A tool cart is pushed by a horizontal bar, held by an arm at each side. Design the arm; 40,000 are needed a year.

Datum: the upper screw's centre, on the outer face of the cart's corner post.

- The post face is 1.2 mm sheet, flat and vertical. It ends 13 mm to one side of the screw line; its rounded corner is 20 mm to the other.
- Two M6 screws, at 0 and 120 mm below, with 12 mm heads on the arm's outside.
- The bar is a steel tube 25 mm in diameter. Its axis is 60 mm out and 36 mm up, and it is joined to the arm for good.
- A tray rim juts 4 mm beyond the post face, starting 31 mm above the datum. The arm must pass below it.
- Each arm takes 250 N up or down and 100 N of push toward the post.
- Indoor use, oily and damp.

Bending at the upper hole sets the section. The 250 N acts 57 mm from the arm's centreline, which makes 14,250 N·mm. Flat bar of 25 × 6 mm with a 7 mm hole has 18 × 6² / 6 = 108 mm³ there, so 132 MPa against 235 for S235. At 4 mm thick it would be about 300 MPa.

The foot lies flat on the post and runs 12 mm past the lower screw. The bar then bends outward, rising at 21° to the tube, and so stays under the tray's rim. Its square end meets the round tube within 0.4 mm, close enough for a weld.

A small die pierces, bends and crops the arm. With an 8 mm inside radius, the bend starts 6.4 mm above the upper screw's centre. That just clears the 6 mm radius of the screw's head, but the hole's edge is only 2.9 mm from the bend, so this hole is drilled afterwards. The arm is powder coated once it is welded to the bar.

The part in CadQuery (millimetres):

```python
"""Handle arm. Bent flat bar; the origin is its upper screw hole, on the face that lies on the post."""

from math import cos, radians, sin, tan
import cadquery as cq

HOLE_D = 7
BAR_D = 25
ARM_W, ARM_T, ARM_R = 25, 6, 8  # stock flat bar, and its inside bend radius
ARM_SLOPE, ARM_REACH = 21, 60  # degrees over the level; from the post's face to the bar's axis
KNEE_Z, FOOT_Z = 14, 132  # the arm's foot, over and under its upper screw
ARM_PITCH = 120  # down to its second screw, far enough to spare the post's thin flange
ARM_L = (ARM_REACH - ARM_T / 2) / cos(radians(ARM_SLOPE)) - BAR_D / 2  # from knee to bar

knee = cq.Vector(-ARM_T / 2, KNEE_Z)
tip = knee + cq.Vector(-cos(radians(ARM_SLOPE)), sin(radians(ARM_SLOPE))) * ARM_L
# from the centre line to the bar's outer face, at the knee's corner and square to the tip
miter = cq.Vector(ARM_T / 2, ARM_T / 2 * tan(radians(90 - ARM_SLOPE) / 2))
normal = cq.Vector(sin(radians(ARM_SLOPE)), cos(radians(ARM_SLOPE))) * (ARM_T / 2)
outer, inner = knee + miter, knee - miter
tip_outer, tip_inner = tip + normal, tip - normal

arm = (
    cq.Workplane("XZ")
    .polyline([
        (0, -FOOT_Z),
        (outer.x, outer.y),
        (tip_outer.x, tip_outer.y),
        (tip_inner.x, tip_inner.y),
        (inner.x, inner.y),
        (-ARM_T, -FOOT_Z),
    ])
    .close()
    .extrude(ARM_W / 2, both=True)
    .edges(cq.selectors.NearestToPointSelector((outer.x, 0, outer.y)))
    .fillet(ARM_R + ARM_T)
    .edges(cq.selectors.NearestToPointSelector((inner.x, 0, inner.y)))
    .fillet(ARM_R)
)
holes = (
    cq.Workplane("YZ")
    .pushPoints([(0, 0), (0, -ARM_PITCH)])
    .circle(HOLE_D / 2)
    .extrude(-ARM_T)
)

result = arm.cut(holes)
```
